- Holds the six motor leads together beside the shoulder of a soft robot arm, where they leave the wall for a slack loop.
- Datum: the axis of an M2 stud, at the skin's outer face.
- The clip sits under that stud's nut, which is 4 mm across flats, 4.6 mm across corners and 1.6 mm high. The nut must stay free to turn.
- Leads: six, soft rubber, each 2.2 mm across. One more in the middle of the bundle isn't needed.
- Every lead ends in a plug 9 mm wide and 3 mm thick. Staff must be able to take out one lead and leave the rest.
- Load: the leads' weight and a light tug as the shoulder moves.
- One in each arm, two a year.

Six 2.2 mm leads laid in a ring make a bundle about 7 mm across, so the loop has an 8 mm bore. The 9 mm plugs don't pass through that, and the leads go in from the side instead. The slit is 1.6 mm wide: a soft lead squeezes through and doesn't fall out. Its mouth widens to about 2.7 mm to guide the lead in.

The loop's centre lies 9 mm beside the stud and 7 mm above the skin. This keeps the loop 1.4 mm off the skin and leaves the nut free to turn. The foot under the nut is 2 mm thick with a 2.2 mm hole.

The clip is sintered nylon, which is tough enough for a 1.6 mm loop wall that gives a little as leads are pressed in. The whole clip is 5 mm wide.

CAD program (build123d, mm):

```python
"""Lead clip."""

import functools
from build123d import *

STUD_HOLE = 2.2
LEAD_D = 2.2
CLIP_BORE, CLIP_WALL, CLIP_W, CLIP_T, CLIP_SIDE, CLIP_HIGH, CLIP_SLIT = 8, 1.6, 5, 2, 9, 7, 1.6
LEAD_IN = 0.3


@functools.cache
def make_clip():
    """A loop beside a stud for the motor leads, which are pushed in through its slit."""
    with BuildPart() as clip:
        with BuildSketch():
            Circle(CLIP_W / 2)
        extrude(amount=CLIP_T)
        with BuildSketch(Plane.YZ):
            root = CLIP_W / 2 + LEAD_IN
            Polygon((0, 0), (root + CLIP_T, 0), (CLIP_SIDE, CLIP_HIGH - CLIP_BORE / 2), (CLIP_SIDE - CLIP_BORE / 2, CLIP_HIGH), (root, CLIP_T), (0, CLIP_T), align=None)
            with Locations((CLIP_SIDE, CLIP_HIGH)):
                Circle(CLIP_BORE / 2 + CLIP_WALL)
                Circle(CLIP_BORE / 2, mode=Mode.SUBTRACT)
                Rectangle(CLIP_SLIT, CLIP_BORE, align=(Align.CENTER, Align.MIN), mode=Mode.SUBTRACT)
                with Locations((0, CLIP_BORE / 2 + CLIP_WALL + LEAD_IN)):
                    Circle(LEAD_D / 2 + LEAD_IN, mode=Mode.SUBTRACT)
        extrude(amount=CLIP_W / 2, both=True)
        Hole(STUD_HOLE / 2)
    return clip.part


result = make_clip()
```
